This piece joins a drone's arm tube to its fold hinge, 1,200 a year. Measured from the 3.97 mm pivot with the arm locked at 5° above level, the hinge block offers a channel 20 mm wide, a floor 6 mm below that begins 10.5 mm inboard and stops the arm, cheeks that reach 6 mm outboard, and a 10 mm wide latch hook that surrounds the pivot and holds a cross pin, 3 mm thick and 18 mm long, 11 mm above it; two washers, 9 mm across and 0.8 mm thick, take the side play. The 25 mm tube lies 4 mm above the pivot and starts 9 mm out, with a 2.2 mm upright cross hole 13 mm from its end and motor leads inside; the motor, 373 mm out, lifts with 47 N or is pushed down with 100 N, and the arm folds to plumb.

Two loads shape the root. Lift wants to turn the arm upward, so a tail runs 16 mm inboard and its two soles press on the block's floor: 47 x 373 / 13 = 1,350 N on 46 mm², 29 MPa. A downward push pulls on the cross pin with 100 x 373 / 11 = 3,400 N, which the fork's two 4.5 mm legs take. The pin ends 0.7 mm short of their outer faces, so it bears on 3.8 mm of each: 3,400 / (2 x 3.8 x 3) = 149 MPa.

The fork is 19.4 mm wide with a gap of 10.4 mm, so the hook fits between the legs and the leads pass above it. Shallow seats hold the washers.

The sleeve begins 6.5 mm out, just clear of the cheeks. It is bored 25.1 mm with a wall of about 2 mm. Two M2.5 screws in a lug underneath close its slit, and two M2 threads take screws that key the tube against twisting. I mill it from 6061 bar, with pivot and pin holes reamed in one clamping.

CAD program (FreeCAD, mm):

```python
"""Arm socket. The origin is on the pivot and x runs out along the arm, so points of the level hinge block are turned down by the arm's 5 degrees."""

import math
import FreeCAD as App
import Part
from FreeCAD import Vector

CLEAR = {2: 2.2, 2.5: 2.7, 3: 3.2}
KEY = 2  # the radial screws that key an arm tube against twisting
LEAD_IN = 0.4
SEAT_PLAY = 0.1  # bores over their stock tubes
SLIT = 1.2
DIHEDRAL = 5
FLOOR = -6
CORNER = 1.6
PIVOT_D = 4
PIN_D = 3
PIN_PRESS = 0.03
CATCH = (0, 11)
ARM_D, ARM_UP = 25, 4
SLEEVE_D, SLEEVE_FROM, SLEEVE_TO, SLEEVE_SEAT = 29, 6.5, 42, 9  # epoxy fills the seat's play behind the clamp
SILL = ARM_UP - SLEEVE_D / 2  # the sleeve of a plumb arm rests on it
FORK_W, FORK_GAP, FORK_TOP, FORK_BACK, TAIL, TAIL_TOP = 19.4, 10.4, 14.5, -4, -16, 4
WIRE_WAY, WAY_TO = (-9.2, 17.2), SLEEVE_SEAT + 0.3  # bottom and top; the leads pass over the catch pin
WASHER_SEAT = (9.2, 0.55)
LUG_W, LUG_FROM, LUG_R, LUG_Z, LUG_BLEND = 10, 29, 2.9, -13.6, 2.5
LUG_SCREWS, SLEEVE_SCREW = (32.5, 38.5), 22
SAW_D, SLEEVE_SAW = 32, (34, -23.5)  # centre of the slitting saw at the slit's end
X, Y = Vector(1, 0, 0), Vector(0, 1, 0)


def turned(x, y, angle):
    c, s = math.cos(math.radians(angle)), math.sin(math.radians(angle))
    return x * c - y * s, x * s + y * c


def rounded(corners):
    """A face in the XZ plane through (x, z, corner radius)."""
    points = [Vector(x, 0, z) for x, z, r in corners]
    bends = []
    for i, (x, z, r) in enumerate(corners):
        corner = points[i]
        if not r:
            bends.append([corner])
            continue
        back = (points[i - 1] - corner).normalize()
        ahead = (points[(i + 1) % len(points)] - corner).normalize()
        half = back.getAngle(ahead) / 2
        start = corner + back * (r / math.tan(half))
        middle = corner + (back + ahead).normalize() * (r / math.sin(half) - r)
        end = corner + ahead * (r / math.tan(half))
        bends.append([start, middle, end])
    edges = []
    for i, bend in enumerate(bends):
        edges.append(Part.LineSegment(bends[i - 1][-1], bend[0]).toShape())
        if len(bend) == 3:
            edges.append(Part.Arc(*bend).toShape())
    return Part.Face(Part.Wire(edges))


FORK_CATCH = turned(*CATCH, -DIHEDRAL)
SOLE = [turned(x, FLOOR, -DIHEDRAL) for x in (TAIL, SILL + 1.5)]  # lies on the block's floor and takes the thrust

sole = [(*SOLE[0], 0.4), (*SOLE[1], 0), (FORK_BACK, FLOOR, 0)]
fork = [(SLEEVE_FROM, FLOOR, 0), (SLEEVE_FROM, FORK_TOP, 0), (FORK_BACK, FORK_TOP, 1.5), (FORK_BACK, TAIL_TOP, CORNER), (sole[0][0], TAIL_TOP, 1.5), *sole]

# the clamp lug under the sleeve
lug_bottom = LUG_Z - LUG_R
blend_y = LUG_W / 2 + LUG_BLEND
blend_z = ARM_UP - math.sqrt((SLEEVE_D / 2 + LUG_BLEND) ** 2 - blend_y ** 2)
axis = Vector(LUG_FROM, 0, ARM_UP)
blends = []
for s in (1, -1):
    centre = Vector(LUG_FROM, s * blend_y, blend_z)
    inward = Vector(0, -s, 0)
    upward = (axis - centre).normalize()
    blends.append([centre + d * LUG_BLEND for d in (inward, (inward + upward).normalize(), upward)])
right, left = blends
low_right = Vector(LUG_FROM, LUG_W / 2, lug_bottom)
low_left = Vector(LUG_FROM, -LUG_W / 2, lug_bottom)
mouth = Part.Wire([
    Part.LineSegment(low_left, low_right).toShape(),
    Part.LineSegment(low_right, right[0]).toShape(),
    Part.Arc(*right).toShape(),
    Part.Arc(right[2], Vector(LUG_FROM, 0, ARM_UP + SLEEVE_D / 2), left[2]).toShape(),
    Part.Arc(left[2], left[1], left[0]).toShape(),
    Part.LineSegment(left[0], low_left).toShape(),
])
clamp = Part.Face(mouth).extrude(X * (SLEEVE_TO - LUG_FROM))
clamp = clamp.makeFillet(LUG_R, [e for e in clamp.Edges if e.CenterOfMass.z < lug_bottom + 0.01 and abs(e.Length - LUG_W) < 0.01])

sleeve = Part.makeCylinder(SLEEVE_D / 2, LUG_FROM - SLEEVE_FROM, Vector(SLEEVE_FROM, 0, ARM_UP), X)

cheeks = rounded(fork).translated(Vector(0, -FORK_W / 2, 0)).extrude(Y * FORK_W)
cheeks = cheeks.cut(Part.makeBox(-2 * TAIL, FORK_GAP, 2 * SLEEVE_D, Vector(SLEEVE_FROM + 2 * TAIL, -FORK_GAP / 2, -SLEEVE_D)))

part = clamp.fuse(sleeve).removeSplitter().fuse(cheeks).removeSplitter()

# way for the motor leads
way = Part.makeBox(WAY_TO - SLEEVE_FROM, FORK_GAP, WIRE_WAY[1] - WIRE_WAY[0], Vector(SLEEVE_FROM, -FORK_GAP / 2, WIRE_WAY[0]))
way = way.makeFillet(3.3, [e for e in way.Edges if abs(e.Length - (WAY_TO - SLEEVE_FROM)) < 0.01])
part = part.cut(way)

# the tube's seat, with its lead-in
seat_r = (ARM_D + SEAT_PLAY) / 2
part = part.cut(Part.makeCylinder(seat_r, SLEEVE_TO - SLEEVE_SEAT, Vector(SLEEVE_SEAT, 0, ARM_UP), X))
part = part.cut(Part.makeCone(seat_r, seat_r + LEAD_IN, LEAD_IN, Vector(SLEEVE_TO - LEAD_IN, 0, ARM_UP), X))

# pivot, catch pin and lug screws
holes = [(0, 0, PIVOT_D), (*FORK_CATCH, PIN_D - PIN_PRESS)] + [(x, LUG_Z, 2.5) for x in LUG_SCREWS]
for x, z, d in holes:
    part = part.cut(Part.makeCylinder(d / 2, FORK_W, Vector(x, -FORK_W / 2, z), Y))
for x in LUG_SCREWS:
    part = part.cut(Part.makeCylinder(CLEAR[2.5] / 2, LUG_W / 2, Vector(x, 0, LUG_Z), Y))
for y in (FORK_W / 2 - WASHER_SEAT[1], -FORK_W / 2):
    part = part.cut(Part.makeCylinder(WASHER_SEAT[0] / 2, WASHER_SEAT[1], Vector(0, y, 0), Y))

# the slit, with the saw's round end
saw_x, saw_z = SLEEVE_SAW
top = Vector(saw_x, -SLIT / 2, saw_z + SAW_D / 2)
bottom = Vector(saw_x, -SLIT / 2, saw_z - SAW_D / 2)
saw_end = Part.Arc(top, Vector(saw_x - SAW_D / 2, -SLIT / 2, saw_z), bottom).toShape()
saw_run = Part.makePolygon([bottom, bottom + X * SAW_D, top + X * SAW_D, top])
slit = Part.Face(Part.Wire([saw_end] + saw_run.Edges)).extrude(Y * SLIT)
part = part.cut(slit)

part = part.cut(Part.makeCylinder(KEY / 2, 2 * SLEEVE_D, Vector(SLEEVE_SCREW, 0, ARM_UP - SLEEVE_D)))

result = part
Part.show(result)
```
